- Job: span a 19-inch rack's front rails and carry five cable loops on its front face.
- Datum: centre of the front face.
- Rails: M6 screws at ±232.55 mm along and ±15.875 mm in height. Overall length 482.6 mm. Opening between the rails 450 mm.
- Room: 44.45 mm in height; 15 mm behind the rails' front face.
- Loops: flat bases, 43 mm high and 10 mm wide, at 0, ±90 and ±180 mm along. Each has two 3 mm rivets at ±10 mm in height, their tails behind the panel.
- Loads: 10 N down on every loop, 30 mm in front of the face; separately, 50 N at the middle loop, either forward or, 30 mm in front of the face, down. No permanent bend.
- Twist may lower a point 60 mm in front by 1.5 mm at most.
- Mass: 350 g at most.
- Dry indoor rooms.
- 50,000 a year.

The forward pull decides the section. A flat 1.5 mm strip would see 50 × 465 / 4 / 16.4 = 355 MPa, too much for DC01. Flanges folded back along both long edges, 12 mm deep outside, bring that down to about 50 MPa.

Twist and mass decide the thickness. At 1.5 mm the 10 N on every loop lowers the 60 mm point by about 0.9 mm. At 1 mm it would be about 3 mm, and 2 mm sheet would weigh about 460 g, against 345 g at 1.5 mm.

The flanges stop at 443 mm to pass between the rails, so the ears lie flat. A relief at each flange end, 1.5 mm wide and 3.25 mm deep, reaches past the fold and keeps it from tearing. The 10 × 7 mm slots give the screws sideways play for the rails' tolerance.

The rivet holes are 3.2 mm. At 50,000 a year a progressive die pierces, folds and cuts off, with the burr left at the back.

The model, in CadQuery:

```python
"""Panel. The face lies at z = 0, and the flanges point down."""

import cadquery as cq

PANEL_LENGTH, PANEL_HEIGHT = 482.6, 43.6
SLOT_SPAN, SLOT_PITCH = 465.1, 31.75
SLOT_LENGTH, SLOT_WIDTH = 10, 7
PANEL_T, PANEL_BEND_R = 1.5, 1  # thickness and inside radius
FLANGE_LENGTH = 443  # passes the 450 opening between the rails (IEC 60297)
FLANGE_DEPTH = 12
CORNER_R = 2.5
RELIEF_WIDTH = PANEL_T
RELIEF_DEPTH = PANEL_BEND_R + 1.5 * PANEL_T  # reaches past the fold, so that it does not tear
LOOPS, LOOP_PITCH = 5, 90
RIVET_PITCH = 20
RIVET_HOLE = 3.2

fold = PANEL_BEND_R + PANEL_T

# Face and ears
face = (
    cq.Workplane("XY")
    .rect(PANEL_LENGTH, PANEL_HEIGHT)
    .extrude(-PANEL_T)
    .edges("|Z")
    .fillet(CORNER_R)
    .rarray(SLOT_SPAN, SLOT_PITCH, 2, 2)
    .slot2D(SLOT_LENGTH, SLOT_WIDTH)
    .cutThruAll()
    .rarray(FLANGE_LENGTH + RELIEF_WIDTH, PANEL_HEIGHT, 2, 2)
    .slot2D(2 * RELIEF_DEPTH, RELIEF_WIDTH, 90)
    .cutThruAll()
    .rarray(1, PANEL_HEIGHT, 1, 2)
    .rect(FLANGE_LENGTH, 2 * fold)
    .cutThruAll()
)

# Channel between the ears, its free corners rounded
inside = (
    cq.Workplane("XY", origin=(0, 0, -FLANGE_DEPTH))
    .rect(FLANGE_LENGTH, PANEL_HEIGHT - 2 * PANEL_T)
    .extrude(FLANGE_DEPTH - PANEL_T)
    .edges("|X and >Z")
    .fillet(PANEL_BEND_R)
)
channel = (
    cq.Workplane("XY", origin=(0, 0, -FLANGE_DEPTH))
    .rect(FLANGE_LENGTH, PANEL_HEIGHT)
    .extrude(FLANGE_DEPTH)
    .edges("|X and >Z")
    .fillet(fold)
    .cut(inside)
    .edges("|Y")
    .edges("<Z")
    .fillet(CORNER_R)
)

# Rivet holes
result = (
    face.union(channel)
    .rarray(LOOP_PITCH, RIVET_PITCH, LOOPS, 2)
    .hole(RIVET_HOLE)
)
```
